The camera head of a greenhouse robot turns 90 degrees each way on this part, and its leads, with plugs up to 16 mm across, must pass down the middle. Measured down from the underside of the head's 5 mm floor: a fixed drip collar of 58 mm bore lies at 1.5 to 6.5 mm, a plate with a 34 mm hole at 7 to 12, two 6805 bearings (25 mm bore, 7 wide) at 12 to 19 and 35 to 42, and a gear with a 25 mm bore at 42 to 69, whose M4 set screw is at 55. The floor has a 24.3 mm hole and takes four M4 screws on a 44 mm circle at 45 degrees. Water can gather on that floor. Allow 100 N sideways, 50 mm above the datum, and 2.7 N m from the gear. Five are needed a year.

Leads in the middle call for a tube, and the plugs set its bore at 18 mm. Inside the 25 mm bearings that leaves a 3.5 mm wall. A 100 N push gives 6.6 N m at the upper bearing and only 6 MPa, so aluminium is ample. The neck is turned from 6061-T6, with both bearing seats in one chucking.

From the top down:
- A 24 mm pilot centres the floor and runs on as a standpipe, 15 mm above it, so that water on the floor cannot run down the leads.
- A 56 mm flange, 6 mm thick, takes the four M4 threads and turns in the drip collar with 1 mm to spare all round.
- A 28 mm shoulder rests on the upper bearing's inner ring and clears the plate.
- The straight stem slides through both bearings and the gear. A flat 0.8 mm deep takes the set screw, so its burr cannot jam the gear.

The model, in build123d:

```python
"""Neck. Hollow, for the head's leads and their plugs; it slides through both bearings, and its top stands well above the head's floor."""

import math
from build123d import *

def sin(angle):
    return math.sin(math.radians(angle))


def cos(angle):
    return math.cos(math.radians(angle))


def around(radius, azimuths):
    return [(radius * sin(a), -radius * cos(a)) for a in azimuths]


def bolt_circle(diameter, start=0, count=4):
    return around(diameter / 2, [start + k * 360 / count for k in range(count)])


ON_BASE = (Align.CENTER, Align.CENTER, Align.MIN)
lead_in = 0.5
wall = 3
dome_top_z = 804
head_z = 808
neck_plate_t = 5
neck_plate_z = dome_top_z - wall - neck_plate_t
neck_d = 25
neck_l, neck_bore, neck_shoulder_d, neck_flange_d, neck_flange_t, neck_pilot_d, neck_pilot_h = 71, 18, 28, 56, 6, 24, 20  # the pilot is a standpipe in the head
neck_holes, neck_flat, neck_flat_l = bolt_circle(44, 45), 0.8, 8
gear_z = 739
gear_set_screw_z = 14


def stepped(outside, inside=None, edge=lead_in):
    """Half the section of a turned piece. outside, inside: (diameter, from z, to z), upward. Its outer corners are chamfered."""
    points = [(d / 2, z) for d, *zs in outside for z in zs]
    points += [(d / 2, z) for d, *zs in reversed(inside) for z in reversed(zs)] if inside else [(0, points[-1][1]), (0, points[0][1])]
    turns = zip(points[-1:] + points[:-1], points, points[1:] + points[:1])
    corners = [b for a, b, c in turns if b[0] and (b[0] - a[0]) * (c[1] - b[1]) > (b[1] - a[1]) * (c[0] - b[0])]
    with BuildSketch() as section:
        Polygon(*points, align=None)
        if edge:
            chamfer([v for v in section.vertices() if any(math.hypot(v.X - r, v.Y - z) < 1e-6 for r, z in corners)], edge)
    return Plane.XZ * section.sketch


def holes(places, diameter, low, high, plane=Plane.XY):
    """Drills the open part, square to the plane."""
    with Locations(plane.offset(low)), Locations(*places):
        Cylinder(diameter / 2, high - low, align=ON_BASE, mode=Mode.SUBTRACT)


neck_seat, neck_flat_z = neck_plate_z - head_z, gear_z + gear_set_screw_z - head_z

with BuildPart() as neck:
    outside = [(neck_d - 0.02, -neck_l, neck_seat), (neck_shoulder_d, neck_seat, -neck_flange_t), (neck_flange_d, -neck_flange_t, 0), (neck_pilot_d, 0, neck_pilot_h)]
    revolve(stepped(outside, [(neck_bore, -neck_l, neck_pilot_h)]), Axis.Z)
    holes(neck_holes, 4, -neck_flange_t, 0)
    with Locations((neck_d / 2, 0, neck_flat_z)):
        Box(2 * neck_flat, neck_d, neck_flat_l, mode=Mode.SUBTRACT)

result = neck.part
```
